Above a bagging machine's funnel, a compact air cylinder of 32 mm bore (ISO 21287, M6 threads 14 mm deep on a 32.5 mm square) drives a 12 mm piston rod straight down to free jammed food, pushing with 480 N. It stands between two upright cheeks of 4 mm stainless sheet, 130 mm deep and 180 mm apart inside. Design the piece that bridges the cheeks' upper edges, joins them and carries the cylinder on top. Twelve a year are needed, for a hall that is wiped down wet.

A flat plate does the whole job: it closes the stand, sets the cheeks' distance and gives the cylinder a seat. It measures 188 × 130 mm, flush with the cheeks' outer faces, and is welded along their upper edges.

The cylinder's thrust bends it at the middle. With 6 mm of thickness and the rod's hole taken out, 480 × 180 / 4 / 684 = 32 N/mm², and the plate gives by about 0.13 mm. That matters more than strength, since a long poker hangs from the rod and magnifies any tilt.

The central hole is 16 mm, 2 mm clear of the rod all round. Four 6.6 mm holes take M6 screws from below; a 16 mm screw then has 10 mm in the cylinder's thread. All of it is laser-cut from 304 in one pass, with no second operation.

The part in CadQuery (millimetres):

```python
"""Tamper top."""

import cadquery as cq

CLEAR = {4: 4.5, 5: 5.5, 6: 6.6, 8: 9, 10: 11, 12: 13.5, 16: 17.5}  # ISO 273, medium
TAMPER_HALF = 90
TAMPER_DEEP = 65
TAMPER_Z = 2164
TAMPER_T = 4
CYLINDER_BOLT = 16.25

TAMPER_TOP = TAMPER_Z + 6

result = (
    cq.Workplane("XY")
    .rect(2 * (TAMPER_HALF + TAMPER_T), 2 * TAMPER_DEEP)
    .extrude(TAMPER_TOP - TAMPER_Z)
    .faces(">Z")
    .workplane(origin=(0, 0, 0))
    .hole(16)
    .rarray(2 * CYLINDER_BOLT, 2 * CYLINDER_BOLT, 2, 2)
    .hole(CLEAR[6])
)
```
